The wheels of our inspection crawler need a running surface that grips wet steel. It goes round a ring magnet of 87.96 mm outside diameter and 14.8 mm length, between two steel discs of 90 mm whose inner faces are 15 mm apart. 160 a year, plus spares.

The magnet pulls the wheel onto the pipe with 300 N, and this part alone must carry that, because the discs may not touch. Any gap between discs and pipe weakens the pull, so it can't be thick. If one wheel takes its unit's whole peak torque of 15 N m, the drag at the rim is 326 N. The wheel turns in a housing of 47 mm radius. Expect water, rust scale and weld spatter.

Grip and wear point to polyurethane, at 95 Shore A so that 300 N flattens it by only about 0.2 mm. A softer band would flatten more and use up the gap that keeps the discs off the pipe.

It is a plain band, 92 mm outside, 88 mm inside and 15 mm wide. That makes it 2 mm thick and 1 mm proud of the discs. It can wear to 91 mm before the gap gets too small. The lower half of its thickness is held between the discs, so it can't creep sideways.

The band is glued to the magnet. The bond covers π x 88 x 14.8 = 4,090 mm², so 326 N of drag is only 0.08 MPa.

I turn it from bought tube, which needs no mould, and cut a crosshatch of fine grooves into the surface to let water escape. A knurl would only be pressed in, and this rubbery band would spring back.

The model, in build123d:

```python
"""Tread. A band of polyurethane, 95 Shore A, over the magnet; its crosshatch is cut after turning and isn't drawn."""

from math import radians, tan
from build123d import *

WHEEL_D = 92
TREAD_T = 15
MAGNET_D = 88
PZ = (0, 0, 1)


def at(point, way=PZ, x=None):
    return Location(Plane(origin=point, z_dir=way, x_dir=x))


def discs(circles):
    with BuildSketch() as sketch:
        for u, v, radius in circles:
            with Locations((u, v)):
                Circle(radius)
    return sketch.sketch


def pad(sketch, start, end, along="Z", mode=Mode.ADD):
    """Extrudes a sketch along an axis. Its u, v are y, z along X; x, z along Y; x, y along Z."""
    plane = {"X": Plane.YZ.offset(start), "Y": Plane.XZ.offset(-end), "Z": Plane.XY.offset(start)}[along]
    extrude(sketch.moved(plane.location), amount=end - start, dir=plane.z_dir, mode=mode)


def sink(profile, spots, way):
    """Cuts a round hole, given as (radius, depth) points, at each spot of a face that looks along way."""
    rim = Wire.make_polygon([(0, 0, 0), *((r, 0, -depth) for r, depth in profile), *([(0, 0, -profile[-1][1])] if profile[-1][0] else [])])
    cutter = Solid.revolve(Face(rim), 360, Axis.Z)
    add([cutter.moved(at(spot, way)) for spot in spots], mode=Mode.SUBTRACT)


def drill_end(d, depth):
    return [(d / 2, depth), (0, depth + d / 2 / tan(radians(59)))]


def drilled(spots, way, d, depth, blind=False):
    sink([(d / 2, 0), *(drill_end(d, depth) if blind else [(d / 2, depth)])], spots, way)


with BuildPart() as tread:
    pad(discs([(0, 0, WHEEL_D / 2)]), 0, TREAD_T)
    drilled([(0, 0, TREAD_T)], PZ, MAGNET_D, TREAD_T)

result = tread.part
```
